A robot takes its power from a slide-on tool battery through two fixed contacts in a plastic dock. Origin: on the vertical axis of the wire's connector, 17 mm above the dock's foot; x points away from the battery.

- Battery contact: a sprung fork for 0.8 mm metal. It slides on in the x direction and pinches at x = -11 mm, from 1.2 mm below the origin to 8.8 mm above it. Its back is closed at x = -22.6 mm.
- Dock: solid from x = -6.7 to 9 mm, up to 7 mm above the origin, where a cover closes it. The piece is set in from above and bonded.
- Wire: a standard 6.3 x 0.8 mm push-on receptacle comes from below, up to 4 mm under the origin. There is room to 17 mm under it.
- 6 A at most; damp air; repeated battery changes.
- 300 a year.

Both connections want 0.8 mm metal, so one flat piece can serve them without a joint or a bend. Brass C260 conducts well and is stiff enough for the fork; tin keeps the contact faces from tarnishing in damp air.

It is an off-centre T, laser-cut and tumbled. The blade is 27 mm long and 7 mm high, from x = -21 to 6. It passes the fork's pinch by 10 mm, so a battery that stops a little short still makes contact. The fork's back stays 1.6 mm clear of the blade's end. The part beyond x = -6.7 is held in the dock over its full height.

The tab is 6.3 mm wide and reaches 13 mm down, which leaves 9 mm for the receptacle. Its section of 5 mm² carries 6 A at 1.2 A/mm².

The blade's battery end and the tab's tip have 1 mm corner chamfers, so that no sharp corner catches fork or receptacle.

The part in FreeCAD (millimetres):

```python
"""Contact blade. Flat: x along the dock from the tab's middle, y up from the blade's lower edge."""

import FreeCAD as App
import Part
from FreeCAD import Vector

BLADE_T = 0.8
BLADE_FROM = 65
BLADE_TO = 92
BLADE_Z = 17
BLADE_H = 7
TAB_Y, TAB_W, TAB_Z = 86, 6.3, 4  # 6.3 mm flat tab
CHAMFER = 1

x0, x1 = BLADE_FROM - TAB_Y, BLADE_TO - TAB_Y
tab_x = TAB_W / 2
tab_end = TAB_Z - BLADE_Z

outline = [
    Vector(x0 + CHAMFER, 0, 0),
    Vector(-tab_x, 0, 0),
    Vector(-tab_x, tab_end + CHAMFER, 0),
    Vector(-tab_x + CHAMFER, tab_end, 0),
    Vector(tab_x - CHAMFER, tab_end, 0),
    Vector(tab_x, tab_end + CHAMFER, 0),
    Vector(tab_x, 0, 0),
    Vector(x1, 0, 0),
    Vector(x1, BLADE_H, 0),
    Vector(x0 + CHAMFER, BLADE_H, 0),
    Vector(x0, BLADE_H - CHAMFER, 0),
    Vector(x0, CHAMFER, 0),
]
blade = Part.Face(Part.makePolygon(outline + outline[:1])).extrude(Vector(0, 0, BLADE_T))

result = blade
Part.show(result)
```
